Under each leg of a drone, one piece joins the leg to its skid, an aluminium tube of 10 mm that runs fore and aft. The leg is a pair of 2 mm plates whose inner faces are 45 mm apart along the skid. Each plate has two 3.4 mm holes, 13.5 mm above the skid's axis and 7 mm to each side of it, and is 28 mm wide there. The plates end 7.5 mm above the axis. The floor lies 6.5 mm below the axis. A hard landing presses 177 N up through the skid, and the craft is set down on concrete. Forty pieces a year.

The piece has to spread a landing load from a thin tube into two plates. PA12 is tough enough to take knocks, and powder printing makes sleeve and block in one. It is built with the bore upright, so the bore comes out round.

A sleeve 90 mm long and 13 mm across surrounds the skid and just reaches the floor. Its length supports the tube well past both plates. The bore is 10.4 mm, which leaves 0.2 mm all round for adhesive.

Above the sleeve the block fills the 45 mm between the plates and is 24 mm wide. Only its ends do any work, so the middle 29 mm is cut away, and two cheeks of 8 mm remain.

Each cheek has two 2.3 mm pilot holes for 2.9 mm tapping screws through the plates. Four screws share 177 N, or 44 N each, which bears on the nylon with about 2 MPa.

The model, in CadQuery:

```python
"""Skid holder."""

import cadquery as cq

PRINT_PLAY = 0.4
ON_BASE = (True, True, False)
LEG_GAP = 45
SKID_D = 10
HOLDER_D, HOLDER_L, HOLDER_W, HOLDER_H, HOLDER_SCREWS = 13, 90, 24, 18, [(-7, 13.5), (7, 13.5)]


def make_skid_holder():
    """A sleeve about the skid (y), with a block that stands between the leg plates."""
    block = (
        cq.Workplane("XZ")
        .polyline([(4, 3), (HOLDER_W / 2, 8), (HOLDER_W / 2, HOLDER_H), (-HOLDER_W / 2, HOLDER_H), (-HOLDER_W / 2, 8), (-4, 3)])
        .close()
        .pushPoints(HOLDER_SCREWS)
        .circle(2.3 / 2)
        .extrude(LEG_GAP / 2, both=True)
    )
    gap = cq.Workplane("XY", origin=(0, 0, 3)).box(HOLDER_W, LEG_GAP - 16, HOLDER_H, centered=ON_BASE)
    sleeve = cq.Workplane("XZ").circle(HOLDER_D / 2).extrude(HOLDER_L / 2, both=True)
    bore = cq.Workplane("XZ").circle((SKID_D + PRINT_PLAY) / 2).extrude(HOLDER_L / 2, both=True)
    return block.cut(gap).union(sleeve).cut(bore)


result = make_skid_holder()
```
